Three motor leads must rise from a circuit board, past a spinning brake disc, to a socket that a fitter can reach. Heights are above the board, radii from the shaft axis; mm.
- Leads: 1.4 thick, at radius 29, 3 apart, soldered into the board; the joints need access.
- Board: 1.6 thick, two 1.3 holes at radius 26.35, 2.4 either side.
- Brake disc: radius 25, at heights 5 to 10, up to 8000 rpm.
- Brake body: a notch 15 wide, its floor at radius 25.4.
- Wall at heights 40.9 to 44.4: window 13.6 wide, radius 25.4 to 31.3 at its narrow end. The duct enters it blind.
- Socket: 10.2 × 4 × 17, bonded in, from height 36.4 to 53.4.
- The foot is later potted to 1.6 deep.
- Up to about 120 °C.

An insulating channel with a socket bed is a natural moulding, here in PBT-GF30, which bears the heat and bonds to the potting.

The duct is 45.4 long and 13 wide. Its back is 1.3 thick and begins at radius 25.7: 0.7 outside the disc and 0.3 above the notch's floor. This closed back keeps the leads off the disc.

Three grooves, each 2 wide, guide the leads up to a bed 10.3 wide. The bed holds the first 9 mm of the socket, and the rest stands free for the plug. The duct ends just beyond the wall, so the window guides duct and socket together.

Near the board the ribs slope away, which bares the solder joints. Two 1.2 pegs fix the duct's place and direction on the board, but don't keep it upright: their 0.1 of play in holes 1.6 deep lets the top lean by 45.4 × 0.1 / 1.6 = 2.8, and the window allows only 0.3. A jig must hold the top in place until the resin has set.

All grooves open outward, so a plain two-plate mould is enough.

CAD program (FreeCAD, mm):

```python
"""Phase duct."""

import math

import FreeCAD as App
import Part
from FreeCAD import Vector

SHEET = 0.5
SHEETS = 60
STACK = SHEET * SHEETS
STACK_Z = 24.5
STACK_END = STACK_Z + STACK
CAP_H = 8.5
BOARD_T = 1.6
STAR_BOARD_Z = STACK_END + CAP_H
STAR_BOARD_TOP = STAR_BOARD_Z + BOARD_T
LEAD_X, LEAD_PITCH, LEAD_D = 29, 3, 1.4
SOCKET_T, SOCKET_RIM, SOCKET_L, SOCKET_END_Z = 4, 2.1, 17, 118
DUCT_W, DUCT_WALL, DUCT_END_Z = 13, 1.3, 110
DUCT_PEG_Y, DUCT_PEG_D = 2.4, 1.2
SOCKET_X = LEAD_X - SOCKET_T / 2
DUCT_X = SOCKET_X - DUCT_WALL


def socket_width(poles):
    return (poles - 1) * LEAD_PITCH + 2 * SOCKET_RIM


def lead_places(count):
    """The places of the leads in a socket that lies across x."""
    return [(LEAD_X, ((count - 1) / 2 - k) * LEAD_PITCH) for k in range(count)]


DUCT_PEGS = [(DUCT_X + DUCT_WALL / 2, side * DUCT_PEG_Y) for side in (1, -1)]
SOCKET_Z = SOCKET_END_Z - SOCKET_L


def tapered_box(x1, x2, y, width, z, height, taper):
    """A box from x1 to x2, centred on y, whose sides lean inward by taper degrees."""
    wires = []
    for rise in (0, height):
        inset = rise * math.tan(math.radians(taper))
        left, right = x1 + inset, x2 - inset
        half = width / 2 - inset
        corners = [(left, y - half), (right, y - half), (right, y + half), (left, y + half)]
        points = [Vector(px, py, z + rise) for px, py in corners]
        wires.append(Part.makePolygon(points + points[:1]))
    return Part.makeLoft(wires, True, True)


def make_phase_duct():
    """Stands on the star board, keeps the three leads from the brake's disc and carries their socket; x runs along the shaft, z outward from the middle of its back."""
    length, floor, bed = DUCT_END_Z - STAR_BOARD_TOP, DUCT_WALL / 2, SOCKET_Z - STAR_BOARD_TOP
    duct = tapered_box(0, length, 0, DUCT_W, 0, floor + SOCKET_T, 0.6)
    duct = duct.fuse(Part.makeBox(length, DUCT_W, floor, Vector(0, -DUCT_W / 2, -floor)))

    pocket = tapered_box(bed, bed + length, 0, socket_width(3) + 0.1, floor, SOCKET_T, -0.6)
    slots = [
        tapered_box(bed - length, bed + 1, y, LEAD_D + 0.6, floor, SOCKET_T, -0.6)
        for _, y in lead_places(3)
    ]
    duct = duct.cut(pocket)
    for slot in slots:
        duct = duct.cut(slot)

    # the foot slopes back from the solder joints
    profile = [
        (-1, floor),
        (0, floor),
        (2 * SOCKET_T, floor + SOCKET_T + 1),
        (-1, floor + SOCKET_T + 1),
        (-1, floor),
    ]
    slope = Part.Face(Part.makePolygon([Vector(x, -DUCT_W, z) for x, z in profile]))
    duct = duct.cut(slope.extrude(Vector(0, 2 * DUCT_W, 0)))

    pegs = [
        Part.makeCylinder(DUCT_PEG_D / 2, BOARD_T, Vector(0, y, 0), Vector(-1, 0, 0))
        for _, y in DUCT_PEGS
    ]
    return duct.multiFuse(pegs).removeSplitter()


result = make_phase_duct()
Part.show(result)
```
